- Floor of a quadcopter's hub. Four 25 mm square arms lie on it, under a second plate; legs butt below at (±70, ±100).
- Datum: hub centre, x to the side, y to the rear.
- Arms on the diagonals: M4 bolts 24 and 104 mm out, 3.2 mm locating rivets 44 and 130 mm out.
- Battery inlet, 21 × 10 mm, at (0, −122), with M3 screws 17 mm to each side.
- M7 button at (24, 122); 5 mm lamp at (−24, 122); M3 threads for two braces at (±42, 121).
- Cable grommets: for a 22 mm hole at (0, 120) and a 13 mm hole at (−44, −110).
- A six-sided cover surrounds it: inside 205.6 mm wide and 293 mm between its noses, whose sides slope at 20°.
- Each arm lifts with up to 61 N, 438 mm out.
- Cooling air enters from below.
- 10 a year.

The arms try to fold upward, so this plate works in tension. Two arms give 2 × 61 × 310 mm = 38 N m. Over the 26.5 mm between the middles of the two plates that is 1.4 kN.

I laser-cut it from 1.5 mm 6061-T6, which puts every hole in place in one cut. Between the arms I open large round windows of 50 to 62 mm and a small one of 20 mm. They let air in and save about 40 g. Across the middle 104 mm of metal remains, so the stress is only 1,400 / (104 × 1.5) = 9 MPa.

The outline follows the cover at 204 mm wide, which leaves 0.8 mm all round. The bolt holes are 4.5 mm and the rivet holes 3.3 mm. Sheet this thin holds too few turns of an M3 thread, so the brace holes are 4.2 mm, for self-clinching nuts. The inlet's opening has 0.3 mm of play on each side.

The part in CadQuery (millimetres):

```python
"""Lower plate."""

from math import cos, radians, sin, tan
import cadquery as cq

PLATE = 1.5
M3_HOLE = 3.4
M4_HOLE = 4.5
RIVET_HOLE = 3.3
CLINCH = {3: (4.2, 6.3, 1.5), 4: (5.4, 7.9, 2)}  # self-clinching nuts: shank, body, height
GROMMET = (10, 13, 16)
WIDE_GROMMET = (18, 22, 27)
HUB_W, HUB_R = 212, 10
HUB_L, NOSE_ANGLE = 300, 20  # from nose to nose
PLATE_INSET = 4
LOWER_WINDOWS = [(0, 74, 58), (0, -76, 62), (60, 0, 50), (-60, 0, 50), (46, -104, 20)]  # x, y, diameter
ARM_ANGLES = {"front left": 225, "front right": 315, "rear right": 45, "rear left": 135}
ARM_BOLTS = (24, 104)
ARM_RIVETS = (44, 130)  # locate each arm on the lower plate, and hold it until the hub is bolted
CLEAT_RIVET = 13
TRAY_L = 216
WALL_Y, BRACE_X = TRAY_L / 2, 42  # two cleats tie the rear wall of the battery tray, which hangs below, to the hub, so that the legs don't sway
EC5 = (21, 10, 28)
EC5_Y = -122
EC5_R = 1.5
INLET_SCREW_X = 17
SONAR_LEAD = [(-44, -110), (0, -95)]  # grommets in the lower and in the upper plate
BUTTON_AT, BUTTON_HOLE, LAMP_AT, LAMP_HOLE = (24, 122), 7.2, (-24, 122), 5.1  # under the far nose
SIGNAL_Y = 120  # grommets in both hub plates


def on_arm(r, angle):
    return r * cos(radians(angle)), r * sin(radians(angle))


ARM_BOLT_SPOTS = [on_arm(r, a) for a in ARM_ANGLES.values() for r in ARM_BOLTS]
INLET_SCREWS = [(s * INLET_SCREW_X, EC5_Y) for s in (1, -1)]
ARM_RIVET_SPOTS = [on_arm(r, a) for a in ARM_ANGLES.values() for r in ARM_RIVETS]


def hub_outline(inset):
    """The hub's six-sided plan, with a nose at each end."""
    half, nose = HUB_W / 2 - inset, HUB_L / 2 - inset / cos(radians(NOSE_ANGLE))
    corner = nose - half * tan(radians(NOSE_ANGLE))
    points = [(0, -nose), (half, -corner), (half, corner), (0, nose), (-half, corner), (-half, -corner), (0, -nose)]
    return cq.Sketch().polygon(points).vertices().fillet(max(HUB_R - inset, 2))


inlet = (
    cq.Workplane("XY", origin=(0, EC5_Y, 0))
    .rect(EC5[0] + 0.6, EC5[1] + 0.6)
    .extrude(PLATE)
    .edges("|Z")
    .fillet(EC5_R)
)

plate = (
    cq.Workplane("XY")
    .placeSketch(hub_outline(PLATE_INSET))
    .extrude(PLATE)
    .cut(inlet)
    .faces(">Z")
    .workplane(origin=(0, 0, PLATE))
    .pushPoints(ARM_BOLT_SPOTS)
    .hole(M4_HOLE)
    .pushPoints([(s * BRACE_X, WALL_Y + CLEAT_RIVET) for s in (1, -1)])
    .hole(CLINCH[3][0])
    .pushPoints(ARM_RIVET_SPOTS)
    .hole(RIVET_HOLE)
    .pushPoints(INLET_SCREWS)
    .hole(M3_HOLE)
    .pushPoints([SONAR_LEAD[0]])
    .hole(GROMMET[1])
    .pushPoints([(0, SIGNAL_Y)])
    .hole(WIDE_GROMMET[1])
    .pushPoints([BUTTON_AT])
    .hole(BUTTON_HOLE)
    .pushPoints([LAMP_AT])
    .hole(LAMP_HOLE)
)
for x, y, d in LOWER_WINDOWS:
    plate = plate.pushPoints([(x, y)]).hole(d)

result = plate
```
